In a 250 A changeover switch, the common terminal of each outer pole takes current from a moving knife pair and passes it to a cable. Taking the shaft axis and the pole's mid-plane as datum: the knives, 16 mm wide and reaching 50 mm from the axis, straddle a 3 mm thick contact when they stand 45° above level, to the front or to the rear, and must be clear of it when level. A 38 mm rotor turns below. The housing locates the terminal on an 11 mm sleeve 31.5 mm above the axis, has 43 mm of room to each side, and ends 47 mm up. The cable's M10 lug needs a pad 25 mm wide that ends 88 mm up, with its bolt 12.5 mm from the end and its mid-plane 4.5 mm outboard of the pole's, for space between lugs. The yearly number is 40,000.

Copper ETP strip, 3 mm thick, is the natural choice: the contact's thickness is given, and one blank makes contact, bar and pad without a joint. It is stamped, tumbled and silver plated for the sliding contact.

The head is 82 mm wide, with a lobe on each side for the two closed positions. Its lower edge is 20 mm up in the middle, 1 mm clear of the rotor, and 24 mm or more at the lobes. A level knife reaches 8 mm up, so it stays 16 mm below them.

The 25 mm bar carries 250 / 75 = 3.3 A/mm². The arms to the lobes are 19 mm deep and carry 4.4, over a short length.

The 4.5 mm crank lies between 50 and 58 mm up, outside the housing, so the head stays flat in its seat. An inside bend radius of 4.5 mm is gentle for 3 mm copper. Holes of 11.3 mm for the sleeve and 11 mm for the bolt stay clear of the bends.

CAD program (CadQuery, mm):

```python
"""Cranked top terminal."""

import math

import cadquery as cq

AXIS = 88  # shaft to the ends of the terminals
PLAY = 0.15
BAR_W, BAR_T, BOLT_HOLE, BOLT_END = 25, 3, 11, 12.5
CRANK_R = 4.5
CRANK = [(50, 0), (58, 4.5), (AXIS, 4.5)]
PAD = [(BAR_W / 2, 43, 0.5), (BAR_W / 2, AXIS, 0.5)]
TOP_TERMINAL = [(12, 20, 3), (16, 24, 3), (29, 24, 5), (41, 26, 5), (41, 43, 4), *PAD]  # two-lobed common contact
BODY = 94
SLEEVE_D = 11
SLEEVE_HOLE = (0, 31.5, SLEEVE_D + 2 * PLAY)


def whole(half):
    return [*half, *[(-x, y, r) for x, y, r in reversed(half)]]


def bent(thickness, radius, width):
    """A strip cranked along its middle line, with the given inner bend radius."""
    (y1, z1), (y2, z2), (end, _) = CRANK
    t = thickness / 2
    shift = t * math.tan(math.atan2(z2 - z1, y2 - y1) / 2)
    bends = [
        (y1 + shift, z1 - t, radius + thickness),
        (y2 + shift, z2 - t, radius),
        (y2 - shift, z2 + t, radius + thickness),
        (y1 - shift, z1 + t, radius),
    ]
    points = [(y, z) for y, z, _ in bends]
    strip = (
        cq.Workplane("YZ", origin=(-width / 2, 0, 0))
        .polyline([(0, z1 - t), *points[:2], (end, z2 - t), (end, z2 + t), *points[2:], (0, z1 + t)])
        .close()
        .extrude(width)
    )
    for y, z, r in bends:
        strip = strip.edges(cq.selectors.NearestToPointSelector((0, y, z))).fillet(r)
    return strip


corners = whole(TOP_TERMINAL)
bar = (
    cq.Workplane("XY", origin=(0, 0, -BAR_W))
    .polyline([(x, y) for x, y, _ in corners])
    .close()
    .moveTo(0, AXIS - BOLT_END)
    .circle(BOLT_HOLE / 2)
    .moveTo(*SLEEVE_HOLE[:2])
    .circle(SLEEVE_HOLE[2] / 2)
    .extrude(2 * BAR_W)
)
for x, y, r in corners:
    bar = bar.edges(cq.selectors.NearestToPointSelector((x, y, 0))).fillet(r)

result = bar.intersect(bent(BAR_T, CRANK_R, BODY))
```
